To tip a 150 g opponent, a small combat robot swings this piece through 95 degrees, from just above the floor to upright, driven directly by a servo that stalls at 0.28 N m. From the pivot, on the robot's centre plane, the floor lies 10.7 mm below and rises 2.7 degrees toward the front; the body's front face is 23 mm ahead, with a 12 mm wide slot back to 5.7 mm behind the pivot, its floor 7.1 mm below the pivot, and two forks beyond it leave 50 mm clear. The servo's aluminium horn, with a 7 mm hub and an arm that reaches 17.2 mm from its axis, with holes at 9 and 14 mm, ends 2.25 mm left of centre, seen from the front, and is drawn on by an M2 x 8 screw with a 5 mm washer, while on the right an 8.4 mm round seat runs from 6 to 8.2 mm; 200 pieces a year, 11 g at most each.

Reach costs torque. With the teeth 64 mm from the pivot, 1.5 N asks 0.096 N m, a third of what the servo has. The scoop is 44 mm wide, which leaves 3 mm to each fork. Its ten teeth thin to 0.6 mm at the tips and come within about 0.5 mm of the floor.

The 10.5 mm arm runs in the slot with 0.75 mm a side. A pocket shaped to the horn, with two 1.7 mm screw pilots, carries the torque, so the plastic needs no spline. The washer bears on a 3 mm web at the bottom of a counterbore. That counterbore passes through an 8 mm trunnion, which runs 2 mm deep in the right-hand seat and spares the servo's output.

Nylon 12 is sintered with the piece on its sole, so the layers run from pivot to teeth. Five pockets under the 4 mm scoop floor leave a 1.4 mm skin between ribs and save mass.

CAD program (CadQuery, mm):

```python
"""Flipper. Origin on the pivot; the scoop points to -y and lies level."""

import math
import cadquery as cq

FIT = 0.2  # play of one printed piece in another, a side
LEAD_IN = 0.3
WALL, RIB_T = 1.4, 1.2  # outer and inner walls
EDGE_T = 0.6
ARM_W, ARM_R, ARM_TOP = 10.5, 5, 3
SOLE = -6
SCOOP_W, SCOOP_T, SCOOP_REACH = 44, 4, 64.2
SCOOP_BACK = -25.3
SCOOP_CURVE = [(-38, SOLE + SCOOP_T), (-32, -0.6), (-28.7, 3), (-27.6, 7), (-28.7, 11.3)]
SCOOP_LIP = [(-30.6, 12.9), (-31.3, 16.8), (-30, 16.9), (-26.4, 12.4), (SCOOP_BACK, 7)]
LIP_R = 0.5
SOLE_POCKETS, SOLE_POCKET, SOLE_Y = 5, (6.8, 19), -37.5  # under the scoop's floor
TRUNNION_D, TRUNNION_X = 8, 8  # the arm's second bearing, opposite the servo
TOOTH_RAMP = 5.4
TIP_W, TAPER_AT, TAPER_LEAN = 38.6, -53, 6
COMB = [0, 3, 7, 11, 15]
COMB_W, COMB_END, TOOTH_R = 0.8, -50.5, 0.8
SERVO_X = -17.25  # underside of the ears
HORN_TOP = 15
HORN_HUB = 7
HORN_ROOT = 5.4
HORN_END = 4.4
HORN_REACH = 15
HORN_HOLES = [9, 14]
ARM_WEB = 3  # under the washer
CLEAR_D = 2.4
PILOT_D = 1.7
WASHER_D = 5


def span(x0, x1, y0, y1, z0, z1):
    """A block between these faces."""
    corner = (min(x0, x1), min(y0, y1), min(z0, z1))
    return cq.Workplane("XY", origin=corner).box(abs(x1 - x0), abs(y1 - y0), abs(z1 - z0), centered=False)


def facet(a, b, c):
    """The plane through three points, facing up."""
    normal = (cq.Vector(b) - cq.Vector(a)).cross(cq.Vector(c) - cq.Vector(a))
    return cq.Plane(origin=a, normal=normal if normal.z > 0 else normal * -1)


def horn_plan(play=0):
    """The horn's outline, its arm along -x."""
    root, end = HORN_ROOT / 2 + play, HORN_END / 2 + play
    return (
        cq.Sketch()
        .circle(HORN_HUB / 2 + play)
        .polygon([(0, root), (-HORN_REACH, end), (-HORN_REACH, -end), (0, -root), (0, root)])
        .push([(-HORN_REACH, 0)])
        .circle(end)
        .reset()
    )


# scoop: floor, hollow back, and a lip that juts out
ramp = (TOOTH_RAMP - SCOOP_REACH, SOLE + SCOOP_T)
flipper = (
    cq.Workplane("YZ")
    .polyline([SCOOP_LIP[-1], (SCOOP_BACK, SOLE), (-SCOOP_REACH, SOLE), (-SCOOP_REACH, SOLE + EDGE_T), ramp, SCOOP_CURVE[0]])
    .spline(SCOOP_CURVE[1:], tangents=[(1, 0), (-0.5, 0.9)], includeCurrent=True)
    .polyline(SCOOP_LIP[:-1], includeCurrent=True)
    .close()
    .extrude(SCOOP_W / 2, both=True)
    .edges("|X")
    .edges(cq.selectors.BoxSelector((-1, -32, 16), (1, -29, 18)))
    .fillet(LIP_R)
)

for x, tip in ((-SCOOP_W / 2, -TIP_W / 2), (SCOOP_W / 2, TIP_W / 2)):  # the sides draw in toward the teeth
    cheek = facet((x, TAPER_AT, SOLE), (x, TAPER_AT + TAPER_LEAN, SOLE + SCOOP_T), (tip, -SCOOP_REACH, SOLE))
    outside = cq.Workplane(cheek).rect(200, 200).extrude(100)
    flipper = flipper.cut(span(0, 2 * x, -SCOOP_REACH, SCOOP_CURVE[0][0], SOLE, 0).intersect(outside))

# comb
teeth = [(x, -SCOOP_REACH) for x in sorted({s * x for x in COMB for s in (-1, 1)})]
comb = cq.Workplane("XY", origin=(0, 0, SOLE)).pushPoints(teeth)
flipper = flipper.cut(comb.slot2D(2 * (COMB_END + SCOOP_REACH), COMB_W, 90).extrude(SCOOP_T))
comb = cq.Workplane("XY", origin=(0, 0, SOLE)).pushPoints(teeth)
flipper = flipper.cut(comb.polygon(4, TOOTH_R * 1.8 * math.sqrt(2)).extrude(SCOOP_T))

# arm
heel = ARM_R * math.sqrt(2) + SOLE
arm = (
    cq.Sketch()
    .circle(ARM_R)
    .polygon([
        (0, ARM_R),
        (SCOOP_BACK - 1, ARM_TOP),
        (SCOOP_BACK - 1, SOLE),
        (heel, SOLE),
        (ARM_R / math.sqrt(2), -ARM_R / math.sqrt(2)),
        (0, ARM_R),
    ])
)
flipper = (
    flipper.union(cq.Workplane("YZ").placeSketch(arm).extrude(ARM_W / 2, both=True))
    .edges("|Z")
    .edges(cq.selectors.BoxSelector((-ARM_W, SCOOP_BACK - 0.1, SOLE), (ARM_W, SCOOP_BACK + 0.1, ARM_R)))
    .fillet(1.2)
)

# pockets between ribs under the floor
pockets = (
    cq.Workplane("XY", origin=(0, SOLE_Y, SOLE))
    .rarray((SCOOP_W - WALL) / SOLE_POCKETS, 1, SOLE_POCKETS, 1)
    .rect(*SOLE_POCKET)
    .extrude(SCOOP_T - WALL)
    .edges("|Z")
    .fillet(RIB_T)
)
flipper = flipper.cut(pockets)

# trunnion
trunnion = cq.Workplane("YZ").circle(TRUNNION_D / 2).extrude(TRUNNION_X).faces(">X").chamfer(LEAD_IN)
flipper = flipper.union(trunnion)

# the horn's pocket
seat = SERVO_X + HORN_TOP
flipper = flipper.cut(cq.Workplane("YZ", origin=(seat, 0, 0)).placeSketch(horn_plan(FIT)).extrude(-ARM_W))

flipper = (
    flipper.copyWorkplane(cq.Workplane("YZ", origin=(TRUNNION_X, 0, 0)))
    .pushPoints([(0, 0)])
    .cboreHole(CLEAR_D, WASHER_D + 2 * FIT, TRUNNION_X - seat - ARM_WEB, TRUNNION_X + ARM_W / 2)
    .pushPoints([(-r, 0) for r in HORN_HOLES])
    .hole(PILOT_D, TRUNNION_X + ARM_W / 2)
)

result = flipper
```
